Each motor of a drone sits on a hollow pod that houses its speed controller. We need the cover that shuts the pod and cools the controller.

Datum: motor axis, on the face towards the pod; x points away from the aircraft.

- The pod's rim is symmetrical, with corners at (-78, ±21), (12, ±39) rounded to 30, and (42, ±15) rounded to 12.
- Between them lies a 1 mm silicone gasket, to be squeezed to about 0.8 all round.
- The pod has M3 threads at (-67, ±17), (15, ±26) and (36, ±11).
- The pod's arm clamp ends in a flat face at x -78. Beside the lid it is up to 13 mm wide on either side of the middle, and reaches 5.7 mm past the lid's inner face.
- The controller, 62 x 34 mm, is bonded to the inner face, centred on x -17. It handles 18 A at 44 V in hover and 60 A at peak, and has no other way to lose its heat.
- Two of the four pods face up and two down, in propeller wash and spray. All lean 5 degrees about x.
- 480 a year.

Heat decides the material. Aluminium conducts it well, and 6061 mills cleanly and can be anodised against the spray. At 480 a year milling from plate needs no tool, and two set-ups do it: the finned side with the outline, then the flat side.

The plate is 7 mm thick. Thirteen grooves, 3 wide and 3 deep at a pitch of 5, leave fins 2 mm thick on a 4 mm floor and add about 4,500 mm2 of cooling face. They run right across and are open at both ends. With the 5 degree lean, water runs out of them even when the fins face up.

Round the screws the plate stays solid. Along each side the screws at x -67 and 15 are 82 mm apart, and between them only the floor resists bending across the grooves. Squeezed to 0.8, the gasket's 3 mm wide strip pushes back with at least 1.5 N/mm. With grooves 5 deep, on a 2 mm floor, that would bow the bare lid by about 0.35 mm, more than the whole squeeze of 0.2. The 4 mm floor is eight times as stiff, and the bare lid bows by about 0.05 mm, a quarter of the squeeze. So the seal doesn't depend on how stiff the potted controller is. The controller must still be bonded over its whole face before the lid is screwed on, as its cooling needs. With the grooves the finned side has more than 12,000 mm2 in all. If the controller loses 3% of its 792 W in hover, that is 24 W, and at 50 W/m2K in the wash the lid runs about 40 K above the air. The screw heads sit in recesses 3.5 deep with 3.5 mm left under them. The inner face is plain and flat, for the bond and the seal. The outer edge is rounded to 5 mm, except across the straight end towards the arm. That end is cut back to x -77.5, which leaves a gap of 0.5 mm to the arm clamp. At x -78 it would have none, and the screw holes give only 0.2 mm of play, so a lid that came out slightly long would not go on.

The part in build123d (millimetres):

```python
"""Pod lid. The speed controller's heat sink; its finned side is +z."""

from build123d import *

SIDES = (-1, 1)
CLEAR = {3: 3.4, 4: 4.5, 5: 5.5, 6: 6.6}
POD_NECK = -78
POD_NOSE = 42
POD_PLAN = [(POD_NECK, 21), (12, 39, 30), (POD_NOSE, 15, 12)]
LID_T = 7
LID_ROUND = 5
CLAMP_GAP = 0.5  # from the lid's straight end to the arm clamp's face
LID_SCREWS, LID_SINK = [(x, s * y) for x, y in ((-67, 17), (15, 26), (36, 11)) for s in SIDES], 3.5
FIN_GROOVE, FIN_PITCH, FIN_DEEP, FIN_FIRST, FIN_COUNT = 3, 5, 3, -56, 13  # the floor under the grooves keeps the lid straight on its gasket


def outline(corners):
    """A closed outline through corners (a, b) or (a, b, radius)."""
    with BuildSketch() as sketch:
        Polygon(*[c[:2] for c in corners], align=None)
        for a, b, *radius in corners:
            if radius:
                fillet(sketch.vertices().sort_by_distance((a, b, 0))[0], radius[0])
    return sketch.sketch


def mirrored(half):
    """The corners of a whole outline from those of its half at +b."""
    return half + [(c[0], -c[1], *c[2:]) for c in reversed(half)]


def discs(points, diameter):
    with BuildSketch() as sketch:
        with Locations(*points):
            Circle(diameter / 2)
    return sketch.sketch


def panel(width, height, radius=0, centre=(0, 0)):
    with BuildSketch() as sketch:
        with Locations(centre):
            RectangleRounded(width, height, radius) if radius else Rectangle(width, height)
    return sketch.sketch


def pad(sketch, plane, start, end, mode=Mode.ADD):
    """Extrudes a sketch between two heights over a plane."""
    extrude(plane.offset(start) * sketch, end - start, dir=plane.z_dir, mode=mode)


def cut(sketch, plane, start, end):
    pad(sketch, plane, start, end, Mode.SUBTRACT)


FLAT = Plane.XY


def pod_plan():
    return outline(mirrored(POD_PLAN))


def round_edges(part, z, radius):
    """Rounds the pod's outline at a height, all but across its neck."""
    fillet([e for e in part.edges().filter_by_position(Axis.Z, z - 0.01, z + 0.01) if e.center().X > POD_NECK + 1], radius)


FIN_X = [FIN_FIRST + k * FIN_PITCH for k in range(FIN_COUNT)]

with BuildPart() as lid:
    pad(pod_plan(), FLAT, 0, LID_T)
    round_edges(lid, LID_T, LID_ROUND)
    cut(panel(2 * CLAMP_GAP, 100, 0, (POD_NECK, 0)), FLAT, 0, LID_T)
    for x in FIN_X:
        cut(panel(FIN_GROOVE, 100, 0, (x, 0)), FLAT, LID_T - FIN_DEEP, LID_T)
    cut(discs(LID_SCREWS, CLEAR[3]), FLAT, 0, LID_T)
    cut(discs(LID_SCREWS, 6.5), FLAT, LID_T - LID_SINK, LID_T)

result = lid.part
```
